A servo motor has a pocket in its top with the brake coil's plug and an inspection window. We need a lid that a fitter can take off on the machine.

Measure from the rear edge of the connector box, going rearward, and from the centre line. The top is flat and 43 mm wide. The pocket's mouth runs from 10.5 to 34.5 mm and is up to 37.6 mm wide. M3 threads stand at 12.5 and 44 mm, 16 mm to each side. A receptacle's flange begins at 52 mm. A rubber gasket, 2 mm free and 1.6 mm squeezed, lies underneath and comes with the box.

Coolant spray and chips, IP65; no load but the gasket's push and a careless hand. Quantity: 10,000 a year.

There is nothing to house above the surface, so a flat plate does the job. It measures 48 x 43 mm: as wide as the top, 0.5 mm clear of the box, and about 3.5 mm short of the receptacle.

It has to press the gasket between screws 32 mm apart, so it should bend little. Steel of 1.5 mm is about three times as stiff as aluminium of that thickness. DC01 is cheap and blanks cleanly, and paint keeps the coolant off it.

Four 3.4 mm holes match the threads. The corners are rounded to 2 mm for the fitter's hands. Outline and holes come from one stroke of a compound die, then the edges are tumbled so that the paint holds on them.

CAD program (build123d, mm):

```python
"""Lead cover. The origin is the middle of its underside, 24.5 mm behind the connector box's rear edge; X runs forward, toward the box, and Z up.
The stations below are measured from the motor's mounting face, and are negative behind it."""

from build123d import *

FRAME_X, FRAME_L = -13, 157
HOUSING_X, HOUSING_L = FRAME_X - FRAME_L, 36
BRACKET_X, BRACKET_T = HOUSING_X - HOUSING_L, 5
POWER_X = -139
CLEAR = {2: 2.4, 2.5: 2.9, 3: 3.4, 4: 4.5, 6: 6.6}
PAD_HALF = 21.5  # under the lead cover
LID_X, LID_T = (-165, -213), 1.5
LID_SCREW_X, LID_SCREW_Y = (-177, BRACKET_X - BRACKET_T / 2), (-16, 16)
LID_HOLES = [(x - POWER_X, y) for x in LID_SCREW_X for y in LID_SCREW_Y]

with BuildPart() as lid:
    with BuildSketch():
        RectangleRounded(LID_X[0] - LID_X[1], 2 * PAD_HALF, 2)
        with Locations(*[(x + POWER_X - sum(LID_X) / 2, y) for x, y in LID_HOLES]):
            Circle(CLEAR[3] / 2, mode=Mode.SUBTRACT)
    extrude(amount=LID_T)

result = lid.part
```
